Background: the drive shaft of a heavy cart leaves its inner bearing housing toward a reducer. This cover closes the housing round the shaft. Datum: the housing's face; depths are inward.
- Housing bore 160.05 mm; six M10 threads on a 190 circle.
- The bearing's outer ring ends 14 mm deep. It may float, but by less than 0.5 mm, and can push outward with up to 15 kN.
- A lock nut, 120 in diameter, turns with the shaft and stands 2 mm out of the face.
- Beyond it the shaft carries a 100 mm sleeve, on which a bought seal 100 x 125 x 12 runs.
- The reducer's turning face is 30 mm out from the datum.
- Grease inside, oily dust outside. 120 a year.

Every feature is round and shares one axis, so it is turned from a sawn C45 disc and then drilled. A spigot of 159.94 centres it in the bore and ends 13.75 mm deep, which leaves the outer ring 0.25 mm of float. The spigot is hollow, 140 mm inside, 10 mm clear all round the lock nut, and the hollow's floor is 8 mm beyond the nut. The seal is pressed in from the bearing side against a lip 3 mm thick, whose 106 mm bore clears the sleeve by 3. The hub ends 26 mm out, 4 short of the reducer. The flange is 12 mm thick, and its six bolts share the 15 kN at 2.5 kN each.

The model, in CadQuery:

```python
"""Open cover."""

import cadquery as cq

BEARING = (90, 160, 40)  # spherical roller bearing 22218
HOUSING_S = 180
HOUSING_T = 70
SEAL_SEAT = 15
SHOULDER_GAP, SPIGOT_GAP = 1, 0.25  # each cover stops the shaft one way, and the outer rings can float between them
BEARING_S = HOUSING_S + SEAL_SEAT + SHOULDER_GAP
NUT_S, COVER_S = BEARING_S + BEARING[2], HOUSING_S + HOUSING_T
NECK_D = 100
NECK_SEAL = (100, 125, 12)
COVER_D, COVER_T, COVER_HUB, COVER_H, COVER_ROOM, COVER_PCD = 220, 12, 150, 26, 140, 190
CLEAR = {3: 3.4, 4: 4.5, 5: 5.5, 6: 6.6, 8: 9, 10: 11, 12: 13.5, 16: 17.5, 20: 22, 24: 25}


def half_section(*points):
    """The sketch of a round piece, from (diameter, z) corners."""
    return cq.Workplane("XZ").polyline([(d / 2, z) for d, z in points]).close()


SPIGOT_D, SPIGOT_L, COVER_FLOOR = BEARING[1] - 0.06, COVER_S - NUT_S - SPIGOT_GAP, 10
COVER_OUTSIDE = [(SPIGOT_D - 2, -SPIGOT_L), (SPIGOT_D, 1 - SPIGOT_L), (SPIGOT_D, 0), (COVER_D, 0), (COVER_D, COVER_T - 1), (COVER_D - 2, COVER_T),
                 (COVER_HUB, COVER_T), (COVER_HUB, COVER_H - 1), (COVER_HUB - 2, COVER_H)]
SEAL_LAND = COVER_FLOOR + NECK_SEAL[2] + 1
OPEN_INSIDE = [(COVER_ROOM, -SPIGOT_L), (COVER_ROOM, COVER_FLOOR), (NECK_SEAL[1] + 2, COVER_FLOOR), (NECK_SEAL[1], COVER_FLOOR + 1), (NECK_SEAL[1], SEAL_LAND), (NECK_D + 6, SEAL_LAND), (NECK_D + 6, COVER_H)]


def cover(inside):
    lid = half_section(*COVER_OUTSIDE, *inside[::-1]).revolve(360, (0, 0), (0, 1))
    holes = cq.Workplane("XY").polarArray(COVER_PCD / 2, 30, 360, 6).circle(CLEAR[10] / 2).extrude(COVER_T)
    return lid.cut(holes)


result = cover(OPEN_INSIDE)
```
